Air leaves our housing through slots in a flat, upright wall, and rain must not get in the same way. Design the shield on the outside of that wall. Coordinates are x aft from the sprocket axis and z above ground, with depth outward from the wall.

There are five slots of 70 x 9 mm at x = 418, z = 706 to 790 in steps of 21. Two more, 70 x 22 mm with 8 mm corners, lie at z = 646, x = 440 and 528; water from behind drains through them, so keep them open.

A radio receiver occupies x = 462 to 538, z = 668 to 808. Leave it free. The wall's flat face ends at x = 570 in a welded corner, an eave hangs at z = 812, the deck's seal reaches z = 624, and a handrail passes 35 mm out. The wall can't take more holes. There is no load beyond knocks from cases. One per vehicle, 40 a year.

Sloping blades, drain channels and a surround that steps round the receiver would be many small pieces in sheet. At 40 a year a mould isn't worth making, so I print the whole frame in PA12 and bond its flat back to the wall.

Each blade starts just above its slot and falls 8.5 mm over 14 mm outward. Its tip ends below the slot's middle, leaving only 1.5 mm of the slot in straight view. Uprights at both ends of the slots hold the blades.

Below, a sill stands 24 mm out, 11 mm short of the handrail. Two collars with 2.5 mm walls carry the drain slots straight through it. A post rises from the sill at the rear and leaves 3 mm or more beside the receiver. The sill ends at x = 570, where the wall's flat face does. At x = 572 it would reach 2 mm over the corner's weld, which would hold its back off the wall.

The thick blocks are hollow from behind, with 2.5 mm fronts and 3.5 mm sides, which saves powder and weight.

The part in CadQuery (millimetres):

```python
"""Cowl frame. x runs aft from the sprocket axis, y is the height above ground, and z the depth outward from the wall. Its back lies on z = 0, and is bonded to the wall. Its blocks are hollow behind, and a blade hangs over each louvre slot."""

import cadquery as cq

CAP_EAVE = 812
CAP_WALL = 2.5
COWL_SLOTS, COWL_SLOT, LOUVRE_ROWS, LOUVRE_SLOT = [(440, 646), (528, 646)], (70, 22), [(418, z) for z in range(706, 791, 21)], (70, 9)
COWL_BLOCKS = [((376, 570), (627, 665), 24), ((378, 458), (655, 682), 17), ((543, 566), (655, 811), 11), ((541, 568), (770, 790), 17)]


def slab(size, r, high, at):
    """A rectangle with round corners, extruded."""
    return cq.Workplane("XY").center(*at).rect(*size).extrude(high).edges("|Z").fillet(r)


(x, _), (w, h), wall = LOUVRE_ROWS[0], LOUVRE_SLOT, CAP_WALL
middle, size = lambda span: sum(span) / 2, lambda span: span[1] - span[0]

frame = cq.Workplane("XY")
for xs, zs, out in COWL_BLOCKS:
    step = slab((size(xs), size(zs)), 6, out, (middle(xs), middle(zs)))
    frame = frame.union(step.faces(">Z").edges().chamfer(2.5))
for xs, zs, out in COWL_BLOCKS:
    frame = frame.cut(slab((size(xs) - 2 * wall - 2, size(zs) - 2 * wall - 2), 3, out - wall, (middle(xs), middle(zs))))
for at in COWL_SLOTS:
    frame = frame.union(slab([side + 2 * wall for side in COWL_SLOT], 8 + wall, COWL_BLOCKS[0][2] - 1, at))
for at in COWL_SLOTS:
    frame = frame.cut(slab(COWL_SLOT, 8, 30, at))

low, high = COWL_BLOCKS[1][1][1] - 3, CAP_EAVE - 1
for s in (-1, 1):
    frame = frame.union(
        cq.Workplane("XY", origin=(x + s * (w / 2 + 2), low, 0))
        .box(4, high - low, 14, centered=(True, False, False))
    )
for _, z in LOUVRE_ROWS:
    frame = frame.union(
        cq.Workplane("YZ", origin=(x - w / 2, 0, 0))
        .polyline([(z + h / 2 + 1, 0), (z + h / 2 + 5, 0), (z + 1, 14), (z - 3, 14)])
        .close()
        .extrude(w)
    )

result = frame
```
